We need 120,000 spacers a year, three for each towel bar. Each sits behind a screw and keeps a steel wall rail off the tile.

Take the screw's axis as datum. The rail's web is 1.2 mm thick, and its rear face is 9.45 mm from the wall. The flat behind it is 17.2 mm high, with its middle 1.7 below the axis. The web has a 6 × 9 mm slot, upright in two places and lying in the third, and the 4 mm screw may sit anywhere in it. Two 3 mm holes, 10 mm either side of the axis, are there to hold the spacer. In front of the web there is 2.8 mm of room, shared with the 9.4 mm screw head.

The bar's body has a notch for each spacer, centred 2 mm to the right of the axis as seen from the room. The middle notch, 30.4 mm wide, locates the body.

The screw pulls with up to 200 N plus its tightening. Some bars are glued instead, which needs at least 340 mm² of flat wall face on each spacer. Bathroom, wet.

The spacer is squeezed for years, so it is moulded in glass-filled nylon, which creeps little. One shape has to serve all three places: a 9 × 9 mm opening covers the slot whether it stands or lies.

The block is 30 × 17 mm, set 2 mm to the right to suit the notch. A solid block would sink, so it is cored to 1.7 mm walls. The pockets open toward the rail, which leaves the wall side closed, with 414 mm² for glue. A frame stays round the screw to carry the clamping, and a 3 mm rib backs each peg.

The 2.8 mm pegs pass through the web and are heat-staked to heads 4.4 mm across and 1.4 mm high. With the screw at the end of the lying slot, its head still clears them by 10 - 2.2 - 4.7 - 2.5 = 0.6 mm. As moulded, the pegs are longer by the plastic that goes into those heads.

The part in FreeCAD (millimetres):

```python
"""Pad. Stands on its wall face, with the screw on the Z axis. As moulded, its pegs are longer by what goes into their heads."""

import FreeCAD as App
import Part
from FreeCAD import Vector
from math import radians, tan

DEPTH = 81
HEIGHT = 40
DRAFT = 1
END_R = DEPTH / 2
LEAN = tan(radians(DRAFT))
BACK_WALL = 2
WALL = 2.3
ROOF_Z = HEIGHT - WALL
RAIL_H = 22
SHEET, BEND_R = 1.2, 1.2
STRAIGHT_LEG = 2 * SHEET  # the flat that the die needs between and beyond bends
TOP_FLANGE, TAB_H = SHEET + BEND_R + STRAIGHT_LEG, BEND_R + STRAIGHT_LEG
RAIL_DEPTH = TOP_FLANGE + BEND_R + SHEET  # from the web's front to the back of the tabs bent up from the rail's top flange
SLOT_W, SLOT_L = 6, 9
FIX_Z = 24.5
WALL_GAP, TAB_ROOM = 0.8, 0.3
WALL_Y = END_R + WALL_GAP
BACK_Y = END_R - BACK_WALL
RAIL_TOP = ROOF_Z - TAB_ROOM - TAB_H
RAIL_Z = RAIL_TOP - RAIL_H / 2
FIX_RISE = FIX_Z - RAIL_Z
WEB_Y = BACK_Y - (RAIL_TOP + TAB_H) * LEAN - RAIL_DEPTH
PAD_L, PAD_W, PAD_R, PAD_WALL = 30, 17, 3, 1.7
PAD_KEY = 2  # the pads lie off their screws, so the bar's body won't go over a rail that is upside down
PAD_H = WALL_Y - WEB_Y - SHEET
POCKET_R, FLOOR_R = 0.8, 0.4
PEG_X = (-10, 10)
PEG_D, PEG_HOLE, PEG_LEAD, STAKE_D, STAKE_H = 2.8, 3, 0.4, 4.4, 1.4
staked = True


def drafted_block(x0, x1, y0, y1, r, z, end_z, draft):
    """Block with rounded corners, of full size at z and narrowing by the draft towards end_z."""
    sections = []
    for level in (z, end_z):
        radius = r - abs(level - z) * tan(radians(draft))
        centres = ((x1 - r, y1 - r), (x0 + r, y1 - r), (x0 + r, y0 + r), (x1 - r, y0 + r))
        arcs = [
            Part.makeCircle(radius, Vector(x, y, level), Vector(0, 0, 1), 90 * i, 90 * (i + 1))
            for i, (x, y) in enumerate(centres)
        ]
        edges = []
        for i, arc in enumerate(arcs):
            following = arcs[(i + 1) % 4]
            edges += [arc, Part.makeLine(arc.Vertexes[-1].Point, following.Vertexes[0].Point)]
        sections.append(Part.Wire(edges))
    return Part.makeLoft(sections, True, True)


left, right = PAD_KEY - PAD_L / 2, PAD_KEY + PAD_L / 2
low, high = -FIX_RISE - PAD_W / 2, -FIX_RISE + PAD_W / 2
pad = drafted_block(left, right, low, high, PAD_R, PAD_H, 0, DRAFT)

# Pockets, cored from the rail's side, round a frame for the screw and a rib under each peg
low_pocket_w = (PAD_W - SLOT_L) / 2 + FIX_RISE - 2 * PAD_WALL
frame, rib = SLOT_L / 2 + PAD_WALL, PEG_HOLE / 2
pockets = (
    (left + PAD_WALL, -frame, low + PAD_WALL, -rib),
    (left + PAD_WALL, -frame, rib, high - PAD_WALL),
    (frame, right - PAD_WALL, low + PAD_WALL, -rib),
    (frame, right - PAD_WALL, rib, high - PAD_WALL),
    (-SLOT_L / 2, SLOT_L / 2, low + PAD_WALL, low + PAD_WALL + low_pocket_w),
)
for x0, x1, y0, y1 in pockets:
    core = drafted_block(x0, x1, y0, y1, POCKET_R, PAD_H, PAD_WALL, DRAFT)
    floor_edges = [e for e in core.Edges if e.BoundBox.ZMax < PAD_WALL + 0.1]
    pad = pad.cut(core.makeFillet(FLOOR_R, floor_edges))

# One opening serves the upright and the lying slot
opening = drafted_block(-SLOT_L / 2, SLOT_L / 2, -SLOT_L / 2, SLOT_L / 2, SLOT_W / 2, 0, PAD_H, -DRAFT / 2)
pad = pad.cut(opening)

# Pegs through the rail's web
radius, height = (STAKE_D / 2, STAKE_H) if staked else (PEG_D / 2, STAKE_H * (STAKE_D / PEG_D) ** 2)
for r, z, h in ((PEG_D / 2, PAD_H, SHEET), (radius, PAD_H + SHEET, height)):
    pad = pad.multiFuse([Part.makeCylinder(r, h, Vector(x, 0, z)) for x in PEG_X])
pad = pad.removeSplitter()
peg_top = PAD_H + SHEET + height
pad = pad.makeChamfer(PEG_LEAD, [e for e in pad.Edges if e.BoundBox.ZMin > peg_top - 0.1])

result = pad
Part.show(result)
```
